Samples get spilled on a heated plate seat, and the heater sits right below. Seal the joint between the seat and its plastic frame.

The frame has a level ledge all round, 3 mm wide: outer edge 110.4 × 74.4 mm with 2.2 mm corner radii, inner edge 104.4 × 68.4 mm. The aluminium seat, 110 × 74 mm with 3 mm corners, comes to rest 1.7 mm above the ledge on a hard stop. Four M2 screws pull it down, and they must also press seat and heater plate together, so the seal may take only a small part of their force.

The joint reaches 135 °C and sees water, buffers and alcohol. It is opened only for repair. 400 a year.

The gap is fixed at 1.7 mm by a hard stop, so the seal's thickness sets the squeeze. A 2 mm sheet is compressed by 15 %, enough to follow small unevenness.

Silicone stands 135 °C and the liquids named. I take a soft grade, 30 Shore A: over about 790 mm² the squeeze costs roughly 230 N, or some 58 N a screw, which leaves the M2 screws most of their force for the heat joint. That counts the grip of seat and ledge on the rubber, which makes so long and narrow a ring about 1.7 times as stiff as a free block.

The ring is 2.2 mm wide, not the full 3 mm of the ledge. Rubber keeps its volume, so it spreads to about 2.6 mm when squeezed and needs somewhere to go. Outside it follows the seat, 110 × 74 mm with 3 mm corners, and drops into the frame with 0.2 mm to spare.

A flat ring is laser-cut from sheet in one piece, with no joint to leak and no mould to pay for.

The model, in build123d:

```python
"""Spill gasket, drawn unsqueezed; z is the height above the surface that the machine stands on, and the frame's ledge lies at LEDGE_Z."""

from build123d import *

NEST_R = 2.2
FLAT_L = 110
FLAT_W = 74
PLATE_R = 3
GASKET_T, GASKET_W, LEDGE_Z = 2, 2.2, 45.6   # 30 Shore A, squeezed 15 % under the seat's rim, it keeps spills out of the heater


def level(z):
    return Plane.XY.offset(z)


with BuildPart() as gasket:
    with BuildSketch(level(LEDGE_Z)):
        RectangleRounded(FLAT_L, FLAT_W, PLATE_R)
        RectangleRounded(FLAT_L - 2 * GASKET_W, FLAT_W - 2 * GASKET_W, NEST_R, mode=Mode.SUBTRACT)
    extrude(amount=GASKET_T)

result = gasket.part
```
